Design the sliding part of a platen's bracket for a screen printing press. It runs along a painted steel beam, 76.2 mm wide and 50.8 high, and is locked by hand. The datum is the stop, a nut under the beam that this part's inner end meets.

- A seat plate, 270 x 126 mm, lies on top of the beam from 50 to 320 mm and is welded to this part.
- It slides 120 mm outward from the stop. The beam ends at 412 mm.
- Two M8 hand screws, in weld nuts, must remove all play: one sideways, one up and down.
- 150 N may press on the platen's tip, 560 mm from the stop when the part is against it. The locks must keep the seat down.
- Yearly quantity 1,000. Ink and solvent about.

Painted stock tube calls for a loose slide, so the locks have to do the locating. I fold a U from 2.66 mm S235 sheet, 78.2 mm wide inside and deep enough for 2 mm of play under the beam. The seat plate closes it on top.

The screw below pushes up on the beam and so draws the seat down on it. The screw at the side pulls the opposite wall flat against the beam, which squares the platen. Both 9 mm holes are at mid-length, the side one at half the beam's height.

The length is 320 mm, from the stop to the seat's outer end; drawn out by 120, 292 mm of it is still on the beam. The tip load then needs 150 x 268 / 132 = 305 N from the lower screw, which a hand knob can give. Over the 50 mm before the seat the walls slope down to the base. Powder coat follows welding.

The model, in CadQuery:

```python
"""Platen sleeve. Its underside lies on z = 0.

x runs outward from mid-length; the end that meets the stop is at x = -160.
"""

import cadquery as cq

INCH = 25.4
M8_HOLE = 9
BEAM_W = 3 * INCH
BEAM_H = 2 * INCH
SLEEVE_L = 320
SLEEVE_T = 2.66
SLEEVE_PLAY = 2
SLEEVE_W, SLEEVE_H = BEAM_W + SLEEVE_PLAY + 2 * SLEEVE_T, BEAM_H + SLEEVE_PLAY + SLEEVE_T
SEAT_L = 270


def channel(w, h, r, z):
    """Block along x with its two lower edges rounded; its underside lies on z."""
    return (
        cq.Workplane("XY", origin=(0, 0, z))
        .box(SLEEVE_L, w, h, centered=(True, True, False))
        .faces("<Z")
        .edges("|X")
        .fillet(r)
    )


def sleeve_wall():
    """A side; above its bend it slopes back from the stop to the seat."""
    return (
        cq.Workplane("XZ")
        .polyline(
            [
                (-SLEEVE_L / 2, 0),
                (SLEEVE_L / 2, 0),
                (SLEEVE_L / 2, SLEEVE_H),
                (SLEEVE_L / 2 - SEAT_L, SLEEVE_H),
                (-SLEEVE_L / 2, 2 * SLEEVE_T),
            ]
        )
        .close()
    )


sleeve = (
    channel(SLEEVE_W, SLEEVE_H, 2 * SLEEVE_T, 0)
    .cut(channel(SLEEVE_W - 2 * SLEEVE_T, SLEEVE_H, SLEEVE_T, SLEEVE_T))
    .intersect(sleeve_wall().extrude(SLEEVE_W, both=True))
)

# One hole in the floor, one in the side at -y
floor_hole = cq.Workplane("XY").circle(M8_HOLE / 2).extrude(SLEEVE_W)
side_hole = (
    cq.Workplane("XZ", origin=(0, 0, SLEEVE_H - BEAM_H / 2))
    .circle(M8_HOLE / 2)
    .extrude(SLEEVE_W)
)

result = sleeve.cut(floor_hole).cut(side_hole)
```
